- First of two soft layers on a plier handle, in a contrasting colour. It joins the steel to the top layer.
- All lengths run from the mouth of the grip.
- Steel inside: 133.5 mm long, tapering from 10.8 x 8.6 mm to 9.2 x 7 mm, with a rounded end. It is primed, and has hollows 16 x 3 mm and 0.6 mm deep at 22 and 75 mm, on both faces.
- Top layer outside: about 1 mm thick; it leaves the first 6 mm uncovered and can fill small openings.
- The hand squeezes with 300 N at about 85 mm, and pulls along the handle.
- Damp and oily hands; no electrical duty.
- The finished grip may be at most 15 mm thick. The maker has no dipping line. 100,000 a year.

A soft layer that has to stay on under a pull needs more than a bond. I mould soft PVC straight over the primed steel, so it also fills the four hollows and locks there.

The wall is an even 1.1 mm along the sides and round the end. That makes the handle 10.8 mm thick at the mouth and leaves room for the top layer.

The steel must stay central while the mould fills, or one wall comes out thin. Two pairs of saddles hold it, at 45 and 105 mm. Each leaves a window 2.5 mm long and 7.8 mm wide in the layer. Both places miss the hollows, and the top layer closes the windows. The sides keep the 6° draft of the steel, so the layer leaves a mould that parts in the middle plane.

CAD program (CadQuery, mm):

```python
"""Outer undercoat."""

from math import radians, tan
import cadquery as cq

DRAFT = 6
EDGE_R = 1.2
SHANK_T = 8.6
RIM_T = 13.2
OUTER_HANDLE = (133.5, 10.8, 9.2)
END_T, END_R, NOSE = 7, 2.9, 1.9  # the nose is so many half widths long
COAT = 1.1
KEYS, KEY_L, KEY_W, KEY_DEPTH = (22, 75), 16, 3, 0.6  # the undercoat is keyed into hollows in both faces of the steel
SADDLES, SADDLE_L, SADDLE_INSET = (45, 105), 2.5, 0.7  # where the moulds hold the steel; the grip fills the windows that this leaves in the undercoat


def section(width, thickness, radius):
    top = width / 2 - thickness / 2 * tan(radians(DRAFT))
    half = [(width / 2, 0), (top, thickness / 2), (-top, thickness / 2)]
    corners = half + [(-x, -y) for x, y in half]
    return cq.Sketch().polygon(corners + corners[:1]).vertices(">Y or <Y").fillet(radius).reset()


def handle(sizes, coat=0):
    """The steel of a handle, or with coat the outside of a layer on it. Its +Y edge is straight."""
    length, mouth_w, end_w = sizes
    nose_l, last_w = NOSE * end_w / 2, end_w + 2 * coat
    end_x, end_y = length - nose_l, (mouth_w - end_w) / 2
    mouth = section(mouth_w + 2 * coat, SHANK_T + 2 * coat, EDGE_R + coat)
    last = section(last_w, END_T + 2 * coat, END_R + coat)
    shank = (
        cq.Workplane("YZ")
        .placeSketch(mouth, last.moved(cq.Location(cq.Vector(end_y, 0, end_x))))
        .loft()
    )

    half = (
        section(last_w, END_T + 2 * coat, END_R + coat)
        .push([(-last_w / 2, 0)])
        .rect(last_w, 2 * last_w, mode="i")
        .reset()
    )
    nose = cq.Workplane("YZ").placeSketch(half).revolve(180, (0, 0, 0), (0, 1, 0))
    stretch = cq.Matrix([
        [(nose_l + coat) / (end_w / 2 + coat), 0, 0, 0],
        [0, 1, 0, 0],
        [0, 0, 1, 0],
    ])
    nose = cq.Workplane(obj=nose.val().transformGeometry(stretch))
    return shank.union(nose.translate((end_x, end_y, 0)))


def on_face(sizes, x):
    """The middle of a handle's upper face, so far from the mouth."""
    length, mouth_w, end_w = sizes
    share = x / (length - NOSE * end_w / 2)
    return x, share * (mouth_w - end_w) / 2, (SHANK_T + share * (END_T - SHANK_T)) / 2


def steel(sizes):
    """A handle as forged, with its keys."""
    body = handle(sizes)
    for key_x in KEYS:
        x, y, z = on_face(sizes, key_x)
        key = (
            cq.Workplane("XY", origin=(x, y, z - KEY_DEPTH))
            .slot2D(KEY_L, KEY_W)
            .extrude(2 * KEY_DEPTH, taper=-2 * DRAFT)
        )
        body = body.cut(key).cut(key.mirror("XY"))
    return body


def saddles(sizes, height=RIM_T):
    """Posts that straddle a handle from both sides."""
    return (
        cq.Workplane("XY")
        .pushPoints([on_face(sizes, x)[:2] for x in SADDLES])
        .rect(SADDLE_L, sizes[2] - 2 * SADDLE_INSET)
        .extrude(height, both=True)
    )


sizes = OUTER_HANDLE

result = handle(sizes, COAT).cut(steel(sizes)).cut(saddles(sizes))
```
